- Bearing support at the far end of a ball screw. It also stops the slider when that overruns.
- Datum: the flat bed that it stands on, and the screw's line, 25 mm above the bed.
- Bearing 15 × 32 × 9. The screw is up to 1.6 m long, in an aluminium channel that can warm by 30 K; the bearing must not hold it lengthwise.
- In one of the four places it has no bearing and serves only as a stop; there the 20 mm screw runs through it.
- In the bed: M5 threads at ±21 and 5 mm dowels at ±11, all on one line across. Where the block is only a stop, the bed has the threads but no dowels.
- A rubber ring, 35 outside and 23 inside, is glued to the face toward the slider.
- Worst blow: 86 kg at 0.5 m/s, 10.8 J, taken in about 5 mm of rubber.
- A cover lies 55 above the bed; the bed is 82 wide.
- 400 a year.

A 10.8 J blow over 5 mm peaks at about 2 × 10.8 / 0.005 = 4300 N. I let two dowels take the push: 110 MPa of shear in 5 mm pins. The same blow tips the block with 108 N m, which the two M5 screws hold with about 5.4 kN each.

Where the block is only a stop, there are no dowels to take the push. Two M5 screws tightened to about 6.5 kN each hold 0.15 × 13 = 2 kN by friction, less than half of the 4300 N, so the block would slip until it bears on the screws' threads. Before that channel is made, its bed must get the same two 5 mm dowels at ±11; the block already has the holes for them.

The block is milled from 6061, 56 wide, 48 high and 20 thick. The bearing's seat is 32 mm and 13 deep for a bearing of 9, so it can float 2 mm each way. Channel and screw differ by about 0.5 mm over 1.6 m at 30 K.

The bore goes on through at 25 mm. That leaves a 7 mm wall behind the rubber ring and passes the 20 mm screw where the block is only a stop, so one piece serves all four places. The screw heads sink 6.5 mm into the top.

CAD program (CadQuery, mm):

```python
"""Wide tail block. The bed is at z = 10 and the screw's line at z = 35; y = 0 is the face toward the slider."""

import cadquery as cq


def pair(a, about=0):
    """Two places, a to each side."""
    return (about - a, about + a)


CLEARANCE = {3: 3.4, 4: 4.5, 5: 5.5, 6: 6.6, 8: 9}
COUNTERBORE = {3: 6.5, 4: 8, 5: 9.5, 6: 11, 8: 15}
LEAD_IN = 0.5
DOWEL_L, DOWEL_PLAY = 12, 0.02  # ISO 2338, pressed in by half its length

bearing_d, bearing_w = 32, 9
BED = 10
AXIS_H = 35
BLOCK_HALF, BLOCK_TOP, BLOCK_BOLT, BLOCK_SINK = 28, 58, 21, 6.5  # bearing blocks
TAIL_T = 20
TAIL_DOWELS = pair(11)

dowel_d = 5 + DOWEL_PLAY

housing = (
    cq.Workplane("XY", origin=(0, TAIL_T / 2, BED))
    .box(2 * BLOCK_HALF, TAIL_T, BLOCK_TOP - BED, centered=(True, True, False))
    # A fitting bore with its lead-in.
    .faces(">Y")
    .workplane(origin=(0, TAIL_T, AXIS_H))
    .hole(bearing_d - 7)
    .faces(">Y")
    .workplane(origin=(0, TAIL_T, AXIS_H))
    .cskHole(bearing_d, bearing_d + 2 * LEAD_IN, 90, depth=bearing_w + 4)
    .faces(">Z")
    .workplane(origin=(0, TAIL_T / 2, BLOCK_TOP))
    .pushPoints([(x, 0) for x in pair(BLOCK_BOLT)])
    .cboreHole(CLEARANCE[5], COUNTERBORE[5], BLOCK_SINK)
    .faces("<Z")
    .workplane(origin=(0, TAIL_T / 2, BED))
    .pushPoints([(x, 0) for x in TAIL_DOWELS])
    .cskHole(dowel_d, dowel_d + 2 * LEAD_IN, 90, depth=DOWEL_L / 2 + 1)
)

result = housing
```
